A welding torch's break-away sensor needs a body between its base block and the hardened ring on which the torch holder seats. Heights are from the block's face. The ring is 47 mm across and must sit at height 26. Four M3 screws on a 40 mm circle pass through ring and body into the block, and they carry the spring's 160 N. A plain bush, 32 mm outside, stands half in the block and reaches up to height 13; it must line up body and block. Above it the holder's 33 mm rim moves between heights 14 and 25.3, and tips. A 4 mm pin, 8 mm long, has to reach in from one side, midway between two of the screws, at height 21 to 14.5 mm from the axis, and keep the holder from turning. Annual quantity: 400.

I turn this from 6061-T6, because its bores must share one axis, then drill it and anodise it black. It is a sleeve 47 mm across, like the ring, and 26 mm high.

The lower bore is 31.96 mm, a press on the bush. As the bush also sits in the block, it centres the two without a spigot or pins. Above height 13 the bore opens to 34.6 mm, which gives the holder's rim 0.8 mm all round to tip and drop.

The M3 holes are 3.4 mm and run right through, so the screws clamp ring, sleeve and block in one stack and the sleeve itself is only pressed. The price is a wall of 1 mm between each hole and the upper bore. One cross hole of 3.99 mm holds the pin by a press; the pin's outer end lies 1 mm below the surface.

The model, in build123d:

```python
"""Sensor housing."""

import math
from collections import namedtuple
from build123d import *

FIT = 0.04  # interference of the press on the bush, off the bore
PRESS = 0.01  # k5 and N7 seats of bearings and dowels
Screw = namedtuple("Screw", "pitch clear head key")
METRIC = {3: Screw(0.5, 3.4, 5.5, 2.5), 4: Screw(0.7, 4.5, 7, 3), 5: Screw(0.8, 5.5, 8.5, 4), 6: Screw(1, 6.6, 10, 5), 10: Screw(1.5, 11, 16, 8)}


def polar(r, angle):
    return r * math.cos(math.radians(angle)), r * math.sin(math.radians(angle))


def circle_of(pcd, count, start=0):
    return [polar(pcd / 2, start + 360 * k / count) for k in range(count)]


OUT_LEFT = Rot(-90, 0, 0)
PIN_D = 4
SENSOR_D = 47
SENSOR_H = 26
SENSOR_BORE = 34.6
SENSOR_HOLES = circle_of(40, 4, 45)
BUSH, BUSH_FROM = (28, 32, 30), -17  # bore, outside and length; height of its lower end
KEY_AT = 21
UP = (Align.CENTER, Align.CENTER, Align.MIN)
CUT = Mode.SUBTRACT
ORIGIN = [(0, 0)]


def disc(d, z0, z1, at=ORIGIN, on=Pos(), mode=Mode.ADD):
    """Round bosses or holes from z0 to z1, at points of a face."""
    with Locations([on * Pos(*p, min(z0, z1)) for p in at]):
        Cylinder(d / 2, abs(z1 - z0), align=UP, mode=mode)


def hole(d, z0, z1, at=ORIGIN, on=Pos()):
    disc(d, z0, z1, at, on, CUT)


def steps(z, *lands):
    """Corners (diameter, z) of a stepped outline that starts at z; each land is (diameter, z of its end)."""
    starts = [z, *(end for _, end in lands)]
    return [p for start, (d, end) in zip(starts, lands) for p in ((d, start), (d, end))]


def profile(outside, inside=None, edge=0.4):
    """Half section of a round piece in the XZ plane, from corners (diameter, z); square outer corners are chamfered."""
    inside = inside or [(0, outside[0][1]), (0, outside[-1][1])]
    ring = [Vector(d / 2, 0, z) for d, z in [*outside, *inside[::-1]]]
    points = []
    for before, p, after in zip(ring[-1:] + ring, ring, ring[1:] + ring[:1]):
        a, b = p - before, after - p
        c = min(edge, 0.4 * a.length, 0.4 * b.length)
        square = a.normalized().cross(b.normalized()).Y < -0.99
        points += [p - a.normalized() * c, p + b.normalized() * c] if square and c > 0.1 and p.X > 0 else [p]
    return Face(Wire.make_polygon(points))


with BuildPart() as housing:
    revolve(profile(steps(0, (SENSOR_D, SENSOR_H)), steps(0, (BUSH[1] - FIT, BUSH_FROM + BUSH[2]), (SENSOR_BORE, SENSOR_H))))
    hole(METRIC[3].clear, 0, SENSOR_H, SENSOR_HOLES)
    hole(PIN_D - PRESS, 0, SENSOR_D, on=Pos(0, 0, KEY_AT) * OUT_LEFT)

result = housing.part
```
